A levelling rod holds a robot's wrist upright. Its eye turns on a 40 mm steel pin, which an M16 screw draws against an ear of the wrist. This ring stands between the ear and the eye's bearings.

Datum: the ear's machined face.
- Ear: cast aluminium A356, with a boss 120 mm across that may be counterbored to suit, 14 mm deep.
- Pin: 40 mm; its end reaches 13 mm below the face.
- Bearing: the inner ring, 40 mm bore, must stand 13.5 mm above the face.
- A lip seal for a 50 mm shaft runs on the ring just below the bearing.
- Clamping: the screw is tightened to 200 N m, about 78 kN. The rod's load rises and falls at every cycle.
- 200 a year.

The clamping force is the problem, because it lands on cast aluminium. A plain 50 mm ring round the 40 mm pin, with its edges chamfered, would press on some 480 mm², at about 162 MPa, and could settle and lose the screw's tension. So the ring gets a foot 76 mm across, sunk 14 mm into the ear. It bears on about 2,990 mm², at 26 MPa.

The foot is also the pin's socket. The rod's changing load goes into the aluminium over 76 mm of diameter, not 40. It is 75.98 mm, to slip into an H7 counterbore.

Above the face the ring is 50 mm across and 13.5 mm high, which sets the bearing's place and gives the seal its track. That track is hardened and ground, so C45 is used. The bore is 40 H7 over its whole length, a close sliding fit on the pin, which has no other seat in the ear. A bore of 40.15 mm would be easier to make, but would leave the pin about 0.15 mm of play. Only the friction of the clamped faces would then keep it from shifting under the changing load, and a pin that shifts can work its screw loose. The bore is finished after the track is hardened, since the heat can distort it. The whole piece is turned.

CAD program (build123d, mm):

```python
"""Ear collar."""

from collections import namedtuple
from build123d import *

SLIP = 0.02


def stepped(outside, inside=(), edge=0.5):
    """The profile of a turned piece from its steps (diameter, from, to), in rising z, with the outer corners chamfered."""
    points = [(d / 2, z) for d, z0, z1 in outside for z in (z0, z1)]
    bottom, top = points[0][1], points[-1][1]
    bore = [(d / 2, z) for d, z0, z1 in (inside or [(0, bottom, top)]) for z in (z0, z1)]
    points += bore[::-1]
    profile = []
    for before, corner, after in zip(points[-1:] + points, points, points[1:] + points[:1]):
        a, b = Vector(*corner) - Vector(*before), Vector(*after) - Vector(*corner)
        size = min(edge, a.length / 2.5, b.length / 2.5)
        if size and corner[0] and a.cross(b).Z > 0:
            profile += [tuple(Vector(*corner) - a.normalized() * size)[:2], tuple(Vector(*corner) + b.normalized() * size)[:2]]
        else:
            profile.append(corner)
    return profile


Taper = namedtuple("Taper", "bore outside width cone cup rollers angle lean corners")  # angle: the cup's raceway; lean: the rollers' axes
EYE_BEARING = Taper(40, 68, 19, 19, 14.5, 22, 13.856, 12.358, (1, 1))  # 32008
PIN_D = 40
COLLAR_D = 50
SOCKET_DEPTH = 14
EYE_CLIP = 2.5
EYE_STACK = 2 * EYE_BEARING.width + EYE_CLIP
PIN_GRIP = 54  # from the seat's face to the pin's head
COLLAR = PIN_GRIP - EYE_STACK
EAR_FOOT = 76  # the steel foot of the collar that carries the levelling pin
EAR_COLLAR = stepped([(EAR_FOOT - SLIP, -SOCKET_DEPTH, 0), (COLLAR_D, 0, COLLAR)], [(PIN_D, -SOCKET_DEPTH, COLLAR)], 0.8)  # the bore is the pin's socket: H7, finished after hardening
profile = EAR_COLLAR
arc = 360

with BuildPart() as solid:
    with BuildSketch(Plane.XZ):
        Polygon(*profile, align=None)
    revolve(axis=Axis.Z, revolution_arc=arc)

result = solid.part
```
